A small outrunner motor needs its spindle: 20,000 a year, running at 38,000 rpm. Zero is the underside of the lower bearing; sizes in mm.

- **Bearings:** two, 3 bore and 2.5 wide, with outer faces at 0 and 12. Their inner rings are 4.1 across, and the spindle must slide out of them for a bearing change.
- **Rotor hub:** aluminium, with a blind 3 H7 bore from 12.5 to 18.9. It must be permanently fixed and square. The hub is thick up to 16.5; above that its wall is only 1.
- **Below zero:** a hole 6.6 across and 3 deep is free.

The propeller pulls the rotor up with 4.4 N, and in a hard landing it is pushed down. Axial play should be about 0.05. Drive torque goes from rotor to propeller without passing through the spindle.

The spindle guides and retains but transmits no torque, so 3 mm is enough. Hard, true journals matter more, so I turn it from 420 stainless, harden it and grind it.

The journals are 2.99 mm and slide in the bearings. A 4 mm collar, 0.5 mm thick, sits on the upper inner ring and is also the stop when the hub is pressed on. Only the 3.2 mm above it is tight, at 3.024 mm, which gives up to 0.024 mm of interference in the H7 bore. Above that it returns to 2.99 mm, so it pilots the thin-walled part without swelling it.

Thrust is taken below the lower bearing by a 0.4 mm washer and a standard 2.3 mm E-clip, 6 mm across, which fits the free hole. The groove is 0.65 mm wide for the 0.6 mm clip, which gives the 0.05 mm of play at nominal sizes. The span over the bearings and the thickness of washer and clip can together vary by as much, so the washer is picked at assembly to keep that play. The end stops 2.1 mm below zero.

CAD program (OpenSCAD, mm):

```openscad
// Shaft. The collar bears on the upper inner ring; the end float is what bearings, washer and clip leave between collar and groove's lower wall.

$fn = 96;

LEAD_IN = 0.3;
STATOR_H = 7;
STATOR_Z = 5;
STATOR_TOP = STATOR_Z + STATOR_H;
COLLAR_D = 4;
COLLAR_T = 0.5;
SHAFT_TOP = 18.5;
SHAFT_END = -2.1;
HUB_Z = STATOR_TOP + COLLAR_T;
JOURNAL_D = 2.99;
SHAFT_PRESS_D = 3.024;
PRESS_TOP = 15.7;
SHIM_T = 0.4;
CLIP_D = 2.3;
CLIP_GROOVE = 0.65;

press = SHAFT_PRESS_D / 2;
journal = JOURNAL_D / 2;
collar = COLLAR_D / 2;
groove = CLIP_D / 2;
lead = LEAD_IN;
low = -SHIM_T - CLIP_GROOVE;

// A half section (radius, z) to be revolved about z.
module turned(profile) {
    rotate_extrude()
        polygon(profile);
}

turned([
    [0, SHAFT_END], [journal - lead, SHAFT_END], [journal, SHAFT_END + lead],
    [journal, low], [groove, low], [groove, -SHIM_T], [journal, -SHIM_T],
    [journal, STATOR_TOP], [collar, STATOR_TOP], [collar, HUB_Z], [press, HUB_Z],
    [press, PRESS_TOP], [journal, PRESS_TOP],
    [journal, SHAFT_TOP - lead], [journal - lead, SHAFT_TOP], [0, SHAFT_TOP]
]);
```
